- Inner end of a drone's removable arm, for the anticlockwise rotors.
- Datum: the hull socket's mouth, outward positive; angles about the arm from the top, anticlockwise as seen from the rotor.
- Socket: 36 mm bore, 48 mm deep. Pins of 3 mm at z -26, at 180° and 300°, reach in to radius 15.85 mm.
- A threaded collar pulls inward on a face at z 4. It has 42.6 mm of room behind that face and a 35.6 mm bore ahead of it. Its M42 x 1.5 thread, 40.4 mm inside, must first pass over what it pulls on.
- Arm tube: 35 x 33 mm, starting at z 4. Its rivet, on the motor's underside and 28 mm from its end, must set the motor 3° off upright, anticlockwise as seen from the rotor.
- A connector insert, 31.4 mm across and 9 mm long, faces the hull. Its leads run into the tube. It has a 3.1 mm hole at the top, halfway along, for an M3 set screw.
- Rotor: 55 N, 460 mm from the mouth.
- Rain must stay out; 1,500 a year.

All the bending, 55 N x 460 mm = 25 N m, passes through this ring, and the leads need its middle. So it is turned from aluminium 6061 tube with a 30.5 mm bore.

- The nose is 35.95 mm and enters 37 mm, a sliding fit that carries the bending without play to speak of.
- A 40 mm flange, 4 mm thick, is what the collar pulls on.
- Two slots, 3.1 mm wide and 13 mm long, take the pins. An arm of the other turning sense meets its code pin at another angle and stops.
- The O-ring groove lies just behind the flange, where no slot crosses it. Its floor is the thinnest ring, 32.6 mm outside, at 32 MPa.
- A 32.7 mm sleeve goes 36 mm into the tube for bonding. Its rivet hole is drilled 3° round from the key slot, which sets the motor's lean.
- A set screw in the nose holds the insert.

CAD program (FreeCAD, mm):

```python
"""Arm spigot."""

import math

import FreeCAD as App
import Part
from FreeCAD import Vector

CANT = 3  # each motor is tilted about its arm, so that its thrust adds to its rotor's yaw
SPIGOT_L, SPIGOT_D, SPIGOT_BORE, FLANGE_D, FLANGE_T, SLEEVE_END = 37, 35.95, 30.5, 40, 4, 40
SEAL_AT, SEAL_GROOVE = -5, (32.6, 2.5)  # greased O-ring 32 x 2, squeezed 15%; the collar draws it in
KEY_ANGLE, CODE_ANGLE, KEYWAY = 180, {1: 300, -1: 330}, (3.1, 13)  # the key also pins socket to lower shell; the code pin admits one hand of arm; width and length of their slots
RIVET_HOLE = 3.1
RIVET_AT = 32
INSERT_D = 31.5
INSERT_L = 9
TUBE_D, TUBE_WALL, GLUE = 35, 1, 0.15
SLEEVE_D = TUBE_D - 2 * TUBE_WALL - 2 * GLUE
AXIS = Vector(0, 0, 1)


def half_section(points):
    """A face through (radius, z) points, to revolve about Z."""
    return Part.Face(Part.makePolygon([Vector(r, 0, z) for r, z in points + points[:1]]))


def radial(angle):
    """A direction pointing away from the Z axis."""
    a = math.radians(angle)
    return Vector(math.cos(a), math.sin(a), 0)


def spigot_outside():
    r, sleeve, flange = SPIGOT_D / 2, SLEEVE_D / 2, FLANGE_D / 2
    return [(r - 0.7, -SPIGOT_L), (r, 1.5 - SPIGOT_L), (r, 0), (flange, 0), (flange, FLANGE_T), (sleeve, FLANGE_T), (sleeve, SLEEVE_END - 1), (sleeve - 0.3, SLEEVE_END)]


def spigot_inside():
    seat, bore = INSERT_D / 2, SPIGOT_BORE / 2
    return [(seat + 0.3, -SPIGOT_L), (seat, 0.3 - SPIGOT_L), (seat, INSERT_L - SPIGOT_L), (bore, INSERT_L - SPIGOT_L), (bore, SLEEVE_END)]


hand = 1

(width, length), lead = KEYWAY, 0.5
side = [(width / 2 + lead, -SPIGOT_L), (width / 2, lead - SPIGOT_L), (width / 2, length - SPIGOT_L)]
outline = side + [(-y, z) for y, z in side[::-1]]
slot = Part.Face(Part.makePolygon([Vector(0, y, z) for y, z in outline + outline[:1]])).extrude(Vector(SPIGOT_D, 0, 0))

part = half_section(spigot_outside() + spigot_inside()[::-1]).revolve(Vector(0, 0, 0), AXIS, 360)

groove_base = Vector(0, 0, SEAL_AT - SEAL_GROOVE[1] / 2)
groove = Part.makeCylinder(SPIGOT_D, SEAL_GROOVE[1], groove_base)
groove = groove.cut(Part.makeCylinder(SEAL_GROOVE[0] / 2, SEAL_GROOVE[1], groove_base))
part = part.cut(groove)

for angle in (KEY_ANGLE, CODE_ANGLE[hand]):
    part = part.cut(slot.rotated(Vector(0, 0, 0), AXIS, angle))

part = part.cut(Part.makeCylinder(3 / 2, SPIGOT_D, Vector(0, 0, INSERT_L / 2 - SPIGOT_L), radial(0)))
part = part.cut(Part.makeCylinder(RIVET_HOLE / 2, SPIGOT_D, Vector(0, 0, RIVET_AT), radial(KEY_ANGLE + CANT * hand)))

result = part.removeSplitter()
Part.show(result)
```
